Where a motor's power wires leave the housing for the connector box, one piece must seal the joint and the wires. The datum is the centre of the box's opening, 18 x 32 mm with 3 mm corners, long side across. Around the opening the box has a recess of 24.8 x 38.8 mm, 1.2 mm deep, that closes on a flat housing top. In that top lies a round-ended window of 20 x 8 mm, parallel to the opening, centred 1.5 mm to the rear and 2.5 mm to the right, seen from above with the shaft's end ahead. Four wires of 2 mm pass through it in a row, 4.5 mm apart. Cutting oil and coolant get to the joint, it must hold against 1 m of water, and it can come close to 100 C. Make 20,000 a year.

A sheet seals the joint and a plug under it the wires; as they are one NBR moulding, no path is left between them. NBR stands oil and coolant, though 100 C is about its usual limit.

A sheet of 24 x 38 mm, 1.5 mm thick, lies in the recess of 1.2, so its 3 mm rim is squeezed by a fifth. The 0.4 mm left around it gives the rubber room to spread.

Below the sheet a plug 5 mm long fills the window. It is 0.2 mm larger each way, so it stays put while the wires are drawn in, and its end is chamfered by 0.5 to start it. The wire holes are 1.8 mm and grip the 2 mm insulation. The mould parts on the flat side, which puts the flash at the outer edge, away from the sealing faces.

The part in build123d (millimetres):

```python
"""Box gasket. Gasket and grommet in one. Origin on the housing top, 9 mm in front of the centre of the box's opening; x points to the front (the shaft's end), y to the left, z up into the box."""

from build123d import *

LEAD_IN = 0.5
FRONT_L = 17.5
FRAME_L = 80
REAR_L = 27
Z_FRAME = -FRONT_L - FRAME_L
Z_REAR = Z_FRAME - REAR_L
WINDOW_L = 20
WINDOW_W = 8
WINDOW_Y = 11
WINDOW_Z = 12
POWER_X, POWER_Y = -102, 13.5
BOX_R = 3
FOOT_X = Z_REAR + REAR_L / 2 - POWER_X
DUCT = (18, 32)
GASKET_T = 1.5
GASKET_WEB = 3
GROMMET_L, GROMMET_GRIP = 5, 0.2  # the gasket's plug lines the window and grips the leads
LEAD_D = 2
LEAD_PITCH = 4.5
LEAD_Y = [WINDOW_Y + (k - 1.5) * LEAD_PITCH for k in range(4)]  # earth, U, V, W


def duct_outline(grow=0):
    """The box's opening toward the rear bracket."""
    with BuildSketch() as outline:
        with Locations((FOOT_X, 0)):
            RectangleRounded(DUCT[0] + 2 * grow, DUCT[1] + 2 * grow, BOX_R + grow)
    return outline.sketch


x = Z_REAR + WINDOW_Z - POWER_X
with BuildPart() as gasket:
    extrude(duct_outline(GASKET_WEB), GASKET_T)
    with BuildSketch():
        with Locations((x, WINDOW_Y - POWER_Y)):
            SlotOverall(WINDOW_L + GROMMET_GRIP, WINDOW_W + GROMMET_GRIP, rotation=90)
    extrude(amount=-GROMMET_L)
    chamfer(gasket.faces().sort_by(Axis.Z)[0].edges(), LEAD_IN)
    with Locations([(x, y - POWER_Y) for y in LEAD_Y]):
        Hole((LEAD_D - GROMMET_GRIP) / 2)

result = gasket.part
```
